This is the contrast inset on the left side of a pool cleaner's barrel, where a wet thumb takes hold. The barrel is ASA, 65.6 mm in diameter, and leans back 45°.

Datum: the point where the barrel's axis crosses the foot's upright axis; x rearward, z up. Seen from the side, the inset's corners are (-13, 1.5), (-1, 14), (18.5, 18.5) and (14.5, 1.5), with radii 0.8, 20, 7.5 and 2 mm. The recess is 0.2 mm larger all round and 1 mm deep, with a floor that follows the barrel.

Two 3 mm holes run sideways through the floor at (0, 6.5) and (10, 9). The wall there is 1.9 mm thick, with the water passage behind it, so nothing may stick through. It sees sun, chlorine and a thumb's push. 60,000 a year; no loose ones, please.

ASA stands the sun and welds to the ASA barrel, so the inset is injection moulded in it. It is 1.7 mm thick: 1 mm fills the recess and 0.7 mm stands proud. Five slanted ridges rise another 0.3 mm to give a wet thumb some grip.

Two 2.8 mm pegs locate it and stop short of the water passage. Round each peg runs a ridge 0.4 mm high, on a 2.5 mm radius. Ultrasonic welding melts it into the recess floor, which also closes the hole.

With only 0.2 mm round the edge, a gate stub would keep the inset from seating. The lower edge is therefore cut back by 0.5 mm, and the gate sits on that flat.

CAD program (FreeCAD, mm):

```python
"""Left teardrop. The origin lies on the foot's upright axis, 32 mm below the brief's datum; x runs rearward, z up, and the left side is -y."""

import math
import FreeCAD as App
import Part
from FreeCAD import Vector

GATE_FLAT = 0.5                 # on a rim that lies close in its seat: it sinks the gate's vestige
TILT = 45                       # the barrel's axis to the floor
AXIS_Z = 32
BARREL = App.Placement(Vector(0, 0, AXIS_Z), App.Rotation(Vector(0, 1, 0), 90 - TILT))   # z runs up the barrel, +x is its belly
UPRIGHT = BARREL.inverse()      # this program's upright frame, seen from the barrel
BODY_R = 32.8
TEARDROP = ((-13, 33.5, 0.8), (-1, 46, 20), (18.5, 50.5, 7.5), (14.5, 33.5, 2))    # side view: x, z, corner radius
TEARDROP_SUNK, TEARDROP_PROUD = 1, 0.7
PEG_D, PEGS = 3, ((0, 38.5), (10, 41))
PEG_DIRECTOR_R = 2.5                                        # an energy director rings each peg
GRIP_RIDGES, GRIP_SLANT = ((-5.5, 37, 9), (-2.5, 39.6, 15), (0.5, 42, 14), (3.5, 44.3, 11.5), (7, 46.3, 7.5)), -17      # front end x, z, length
DIRECTOR = (0.4, 0.6)


def side(corners, y):
    """A closed outline through corners (x, z, radius), seen from the side, at y."""
    points = [Vector(x, y, z) for x, z, _ in corners]
    turns = []
    for k, (_, _, radius) in enumerate(corners):
        come = (points[k] - points[k - 1]).normalize()
        go = (points[(k + 1) % len(points)] - points[k]).normalize()
        angle = come.getAngle(go)
        reach = radius * math.tan(angle / 2)
        crown = points[k] + (go - come).normalize() * (radius * (1 / math.cos(angle / 2) - 1))
        turns.append((points[k] - come * reach, crown, points[k] + go * reach))
    edges = []
    for (start, crown, end), following in zip(turns, turns[1:] + turns[:1]):
        edges.append(Part.Arc(start, crown, end).toShape())
        edges.append(Part.LineSegment(end, following[0]).toShape())
    return Part.Face(Part.Wire(edges))


def skin(radius):
    """A solid cylinder about the barrel's axis."""
    return Part.makeCylinder(radius, 100, Vector(0, 0, -50)).transformed(BARREL.toMatrix())


hand = -1

back, (high, wide) = BODY_R - TEARDROP_SUNK, DIRECTOR
# The ridge is drawn as moulded, and melts into the recess's floor
section = ((-wide * 0.6, -0.1), (wide * 0.6, -0.1), (0.05, high + 0.05), (-0.05, high + 0.05))
points = [Vector(PEG_DIRECTOR_R + out, 0, z) for out, z in section]
director = Part.Face(Part.makePolygon(points + points[:1])).revolve(Vector(0, 0, 0), Vector(0, 0, 1), 360)

teardrop = side(TEARDROP, hand * 25).extrude(Vector(0, hand * 12, 0))
teardrop = teardrop.common(Part.makeBox(60, 20, 30, Vector(-30, -40, TEARDROP[0][1] + GATE_FLAT)))
teardrop = teardrop.common(skin(BODY_R + TEARDROP_PROUD))
for x, z, long in GRIP_RIDGES:
    ridge = side(((0, -0.5, 0.4), (long, -0.5, 0.4), (long, 0.5, 0.4), (0, 0.5, 0.4)), hand * 25).extrude(Vector(0, hand * 12, 0))
    slant = App.Placement(Vector(x, 0, z), App.Rotation(Vector(0, 1, 0), -GRIP_SLANT))
    ridge = ridge.transformed(slant.toMatrix())
    teardrop = teardrop.fuse(ridge.common(skin(BODY_R + TEARDROP_PROUD + 0.3))).removeSplitter()
teardrop = teardrop.cut(skin(back))
for x, z in PEGS:
    tip = back - 1.7
    peg = Part.makeCylinder(PEG_D / 2 - 0.1, 2.3, Vector(x, hand * tip, z), Vector(0, hand, 0))
    teardrop = teardrop.fuse(peg).removeSplitter()
    across, _, s = UPRIGHT.multVec(Vector(x, 0, z))
    out = hand * math.sqrt(back ** 2 - across ** 2)
    seat = App.Placement(Vector(across, out, s), App.Rotation(Vector(0, 0, 1), Vector(-across, -out, 0)))
    teardrop = teardrop.fuse(director.transformed((BARREL * seat).toMatrix())).removeSplitter()

result = teardrop
Part.show(result)
```
